The top of a lifting robot's deck: it takes a loaded rack, 933 kg in all, and passes the weight to a grid of welded ribs. 150 a year.

Datum: centre line and drive axle, front negative.
- Rack: 35 mm square tubes. Two lie lengthwise at ±254 mm; cross tubes lie at -493, -81 and 331 mm.
- Ribs below: lengthwise at ±254 mm from -424 to 504; across at -422, -103, 353 and 502 mm.
- Deck screws: M8 with 13 mm heads, seated below the plate at ±192 mm, at -125 and 375 mm.
- A 2 mm rubber mat, 770 mm wide from -526 to 610 mm, is bonded on top. Its outer 20 mm must stay soft, for fingers.
- A switch ribbon, 16 x 4 mm, hangs under the plate's rim. Lowered, it must enter the body's opening: 736 mm wide, -529 to 593 mm, rear corners of 78 mm radius.

The rack's lengthwise tubes lie right above the long ribs, and two of its cross tubes bridge from one to the other. The front cross tube lies 69 mm ahead of the ribs' ends, but it is welded to the lengthwise tubes, which are far stiffer than the plate and carry its load back to the ribs. Most of the weight therefore goes straight into the ribs, and the plate only has to hold them together and carry the rim. Four millimetres of S355 is enough for that and keeps the deck to about 25 kg of plate.

The outline comes from the mat and the opening. Twenty millimetres inside the mat makes it 730 mm wide, from -506 to 590 mm. It clears the opening by 3 mm at the sides and rear, so the ribbon under its rim drops in freely. The rear corners have 75 mm radius to follow the opening; the front ones need only 6 mm.

Four 14 mm holes let the screw heads through to their seats below, so nothing stands up under the rack.

Outline and holes are laser cut in one go, and the plate stays flat stock until the ribs are welded on.

The part in FreeCAD (millimetres):

```python
"""Deck plate."""

import FreeCAD as App
import Part
from FreeCAD import Vector

WIDTH = 800
CORNER_R = 110
RACK_Y = 125
DECK_X = 385
DECK_FRONT = -526
DECK_BACK = 610
DECK_T = 4
CELL_AT = (192, 250)
FLAP = 20
LIFT_Y = RACK_Y


def four(x, y, mid=0):
    """Four points at +-x and mid +-y: front right, rear right, rear left, front left."""
    return [(x, mid - y), (x, mid + y), (-x, mid + y), (-x, mid - y)]


CELLS = four(*CELL_AT, LIFT_Y)


def holes(d, points):
    """Round holes through the plate."""
    return [Part.makeCylinder(d / 2, DECK_T + 2, Vector(x, y, -1)) for x, y in points]


DECK_HOLE = 14


def upright_edges(shape, y):
    """The edges along z at the given y."""
    return [
        e for e in shape.Edges
        if e.BoundBox.ZLength > DECK_T / 2 and abs(e.CenterOfMass.y - y) < 0.01
    ]


def make_deck_plate():
    front = DECK_FRONT + FLAP
    back = DECK_BACK - FLAP
    half = DECK_X - FLAP
    plate = Part.makeBox(2 * half, back - front, DECK_T, Vector(-half, front, 0))
    plate = plate.makeFillet(CORNER_R - (WIDTH / 2 - DECK_X) - FLAP, upright_edges(plate, back))
    plate = plate.makeFillet(6, upright_edges(plate, front))
    return plate.cut(holes(DECK_HOLE, CELLS))


result = make_deck_plate()
Part.show(result)
```
